Swing arm for one driven wheel of a 70 kg (laden) floor robot. Left and right are needed, 5,000 a year in all. Datum: x outboard from the arm's middle, y rearward from the axle, z from the floor.

- Hub motor: axle at z 65, M12 with flats 10 mm apart; its 20 mm shoulder seats at x 24. Tyre middle at x 52. Peak torque 10 N m.
- Pivot: y 84, z 54, on 8 mm shoulder screws in 10 mm bushes with 0.5 mm flanges, and 0.6 mm of end play at each. The screws stand in two fixed plates whose outer faces are 39.7 mm apart.
- A fixed 8 mm stop pin at y 58, z 54 limits the swing: wheel up 4°, down 6°.
- Spring: 26 mm outside, at x 0, y 30, up to a plate at z 128. It needs about 101 mm at rest, and an 8.2 mm hole for its seat.
- Worst load: 345 N up on the tyre.
- A brush deck ends at y -28. Wet grit.

The wheel hangs outboard, so the arm must resist twist as well as lift. I make it a U-channel of 3.04 mm steel, laser-cut and bent, with 41.9 mm inside: the two fixed plates, both bush flanges and the 0.6 mm of play at each.

The web is at z 24, which leaves the spring its 101 mm. It ends at y 44, and only the cheeks run on to the pivot.

The tyre's 345 N act 29.5 mm outside the outer cheek. That bends it with 10.2 N m over 62 mm of width, about 107 MPa against a yield of 235.

The axle's hole has flats 10.2 mm apart. The nut does most of the holding: at 20 N m it clamps with some 8 kN, and friction then resists about 19 N m, nearly twice the peak.

A slot 8.8 mm wide round the stop pin sets both ends of the swing, so no separate stops are needed. Both cheeks have the same holes, and one arm fits either side. It is tumbled to remove sharp edges and powder coated, with the bush holes plugged and a 22 mm circle masked round the axle's hole on both faces of each cheek. Paint under the nut and the shoulder would creep, and on a grip of only 3 mm that loses the clamp. Once the wheel is on, the bare steel that still shows is touched up: the rings on the inboard cheek, and the rims round the nut and the shoulder.

CAD program (FreeCAD, mm):

```python
"""Wheel arm."""

import math
import FreeCAD as App
import Part
from FreeCAD import Vector

PLATE = 3.04
BEND_R = 3.2
SEAT_HOLE = 8.2                     # for a spring seat
BUSH_D = 10
WHEEL_R = 65
ARM_X, ARM_WEB_Z, ARM_PIVOT, ARM_STOP_Y = (132, 180), 24, (84, 54), 58      # a low pivot, so that driving unloads the tyre little
ARM_SPRING, ARM_SWING = (156, 30), (-4, 6)                                  # the wheel rises 6 and drops 9


def spot(axis, u, v, w):
    """The point at (u, v) across the axis and w along it; u, v are (y, z), (x, z) or (x, y)."""
    return Vector(*{"x": (w, u, v), "y": (u, w, v), "z": (u, v, w)}[axis])


def outline(axis, points, w):
    """A closed wire across the axis. A third figure rounds a corner."""
    at = [spot(axis, p[0], p[1], w) for p in points]
    radii = [p[2] if len(p) > 2 else 0 for p in points]
    ends = []
    edges = []
    for k, (p, r) in enumerate(zip(at, radii)):
        if r:
            a = (at[k - 1] - p).normalize()
            b = (at[(k + 1) % len(at)] - p).normalize()
            half = a.getAngle(b) / 2
            first, last = p + a * (r / math.tan(half)), p + b * (r / math.tan(half))
            middle = p + (a + b).normalize() * (r / math.sin(half) - r)
            ends.append((first, middle, last))
        else:
            ends.append((p, None, p))
    for k, (first, middle, last) in enumerate(ends):
        if middle is not None:
            edges.append(Part.Arc(first, middle, last).toShape())
        edges.append(Part.LineSegment(last, ends[(k + 1) % len(ends)][0]).toShape())
    return Part.Wire(edges)


def prism(axis, points, start, end):
    return Part.Face(outline(axis, points, start)).extrude(spot(axis, 0, 0, end - start))


def slot(y, z, width, flat, height):
    """A cutter through both sides, with two upright flats and an arc above and below."""
    a, b = Vector(-30, y - width / 2, z - flat / 2), Vector(-30, y + width / 2, z - flat / 2)
    c, d = Vector(-30, y + width / 2, z + flat / 2), Vector(-30, y - width / 2, z + flat / 2)
    wire = Part.Wire([
        Part.Arc(a, Vector(-30, y, z - height / 2), b).toShape(),
        Part.LineSegment(b, c).toShape(),
        Part.Arc(c, Vector(-30, y, z + height / 2), d).toShape(),
        Part.LineSegment(d, a).toShape(),
    ])
    return Part.Face(wire).extrude(Vector(60, 0, 0))


def tan(degrees):
    return math.tan(math.radians(degrees))


half, (y, z) = (ARM_X[1] - ARM_X[0]) / 2, ARM_PIVOT
low, high = (z + (y - ARM_STOP_Y) * tan(angle) for angle in ARM_SWING)

# the bent channel, then its side view
inside, floor = half - PLATE, ARM_WEB_Z + PLATE
arm = prism("y", [(-half, 90), (-half, ARM_WEB_Z, BEND_R + PLATE), (half, ARM_WEB_Z, BEND_R + PLATE), (half, 90),
                  (inside, 90), (inside, floor, BEND_R), (-inside, floor, BEND_R), (-inside, 90)], -18, y + 14)
arm = arm.common(prism("x", [(-18, 10), (44, 10), (44, 34), (y + 11, z - 10, 9), (y + 11, z + 12, 11), (14, 82, 10), (-18, 82, 14)], -30, 30))

arm = arm.cut(slot(0, WHEEL_R, 10.2, math.sqrt(12.2 ** 2 - 10.2 ** 2), 12.2))      # takes the axle's flats
arm = arm.cut(slot(ARM_STOP_Y, (low + high) / 2, 8.8, 8 + high - low - 8.8, 8 + high - low))
arm = arm.cut(Part.makeCylinder(BUSH_D / 2, 60, Vector(-30, y, z), Vector(1, 0, 0)))
arm = arm.cut(Part.makeCylinder(SEAT_HOLE / 2, 100, Vector(0, ARM_SPRING[1], 0)))

result = arm.removeSplitter()
Part.show(result)
```
